The flat lithium pouch of a toy drone lies loose in its bay under the circuit board. Something must keep it from rattling and striking the board in a crash, yet give way as the pouch swells with age.

Distances are from the pouch's centre, with the nose forward:
- Pouch top: 20.5 mm wide, 27 mm long.
- Board underside: 3.35 mm above it.
- A charge socket hangs from the board over the rear of the pouch, back from 10.1 mm behind the centre.
- Leads rise at the pouch's front end.
- The piece is fixed to the pouch before the board goes in; 200,000 a year.

Soft foam meets both demands: it presses the pouch down lightly, and it yields when the pouch grows. At 4 mm thick it is squeezed by 0.65 mm, or 16%, so it stays in touch with the board.

It is 16 mm wide and 20 mm long, centred 2 mm ahead of the pouch's centre. The rear edge then ends 2 mm short of the charge socket, and the front edge leaves 1.5 mm of pouch free toward the leads. A wide pad spreads the push, which a pouch needs.

Self-adhesive sheet is cut on a steel-rule die, with 1.5 mm corners that don't lift as easily as sharp ones.

The model, in FreeCAD:

```python
"""Cell pad, not yet squeezed. The origin is the middle of its underside, 2 mm ahead of the pouch's centre; the nose is toward +y."""

import FreeCAD as App
import Part
from FreeCAD import Vector

PAD_W = 16
PAD_L = 20
PAD_T = 4

pad = Part.makeBox(PAD_W, PAD_L, PAD_T, Vector(-PAD_W / 2, -PAD_L / 2, 0))
corners = [
    e for e in pad.Edges
    if abs(e.Vertexes[0].X - e.Vertexes[-1].X) < 1e-6
    and abs(e.Vertexes[0].Y - e.Vertexes[-1].Y) < 1e-6
]
pad = pad.makeFillet(1.5, corners)

result = pad
Part.show(result)
```
